Each drive wheel of a 12 kg floor robot is turned by a motor pinion through one last gear, which sits on the wheel's axle. Design that gear.

- Pinion: 17 teeth, module 1.25, 20° flanks, steel, 7.6 mm wide. Its axis is 33.75 mm from the axle.
- Axle: 8 mm round with two flats, 6 mm across. A collar stops the gear on one side; from there 10.7 mm are free up to a bearing.
- Housing: greased and closed, 25 mm in radius round the axle.
- Torque at the wheel: 1.5 N m steady, 3.5 N m peak, in both directions with frequent reversals. Wheel speed is about 77 rpm.
- The gear must not rattle on its axle.
- Quantity: 6,000 a year.

The centre distance settles the tooth count: 2 x 33.75 / 1.25 - 17 = 37 teeth. The tips then stand at 24.3 mm radius, inside the 25 mm housing.

At 3.5 N m the tooth force is 3.5 / 0.0231 = 151 N. Over 7.6 mm of width that bends a tooth with about 151 / (7.6 x 1.25 x 0.38) = 42 MPa, low for sintered steel. Pressing and sintering gives the teeth and the shaped bore in one stroke, with no hobbing or broaching, which pays at 6,000 a year. It asks for a plain prism, so the gear has no hub or groove.

The bore is 8.04 mm with two flats 6.14 mm apart. The flats carry the torque. The 0.14 mm of room lets the gear slide on, and retaining compound fills it, so reversals don't hammer the flats. One face rests on the axle's collar.

The part in CadQuery (millimetres):

```python
"""Wheel gear."""

import math
import cadquery as cq


def polar(at, radius, degrees):
    return at[0] + radius * math.cos(math.radians(degrees)), at[1] + radius * math.sin(math.radians(degrees))


GEAR_MODULE = 1.25
WHEEL_TEETH = 37
GEAR_WIDE = 7.6
AXLE_FLAT = 3


def slope(degrees):
    return math.tan(math.radians(degrees))


def flatted(z0, z1, d, across):
    """A round with two flats, each across from the flat to the far side."""
    flats = cq.Workplane("XY", origin=(0, 0, z0)).rect(2 * d, 2 * across - d).extrude(z1 - z0)
    return cq.Workplane("XY", origin=(0, 0, z0)).circle(d / 2).extrude(z1 - z0).intersect(flats)


def teeth(count, z0, z1):
    """Involute teeth with 20 degree flanks, one of them on the x axis."""
    pitch = GEAR_MODULE * count / 2
    base, tip, root = pitch * math.cos(math.radians(20)), pitch + 0.95 * GEAR_MODULE, pitch - 1.25 * GEAR_MODULE

    def half(r):
        a = math.acos(base / max(r, base))
        return math.degrees((math.pi / 2 - 0.08) / count + slope(20) - math.radians(20) - math.tan(a) + a)

    def at(r, s, k):
        return polar((0, 0), r, 360 * k / count + s * half(r))

    start = max(base, root + 0.3)
    middle = (start + tip) / 2
    outline = cq.Workplane("XY", origin=(0, 0, z0)).moveTo(*at(root, -1, 0))
    for k in range(count):
        if k:
            outline = outline.lineTo(*at(root, -1, k))
        outline = (
            outline.lineTo(*at(start, -1, k))
            .threePointArc(at(middle, -1, k), at(tip, -1, k))
            .lineTo(*at(tip, 1, k))
            .threePointArc(at(middle, 1, k), at(start, 1, k))
            .lineTo(*at(root, 1, k))
        )
    return outline.close().extrude(z1 - z0)


def make_wheel_gear():
    return teeth(WHEEL_TEETH, 0, GEAR_WIDE).cut(wheel_gear_bore(-1, GEAR_WIDE + 1))


def wheel_gear_bore(z0, z1):
    """On the axle's two flats, with room for retaining compound."""
    return flatted(z0, z1, 8.04, 4.09 + AXLE_FLAT)


result = make_wheel_gear()
```
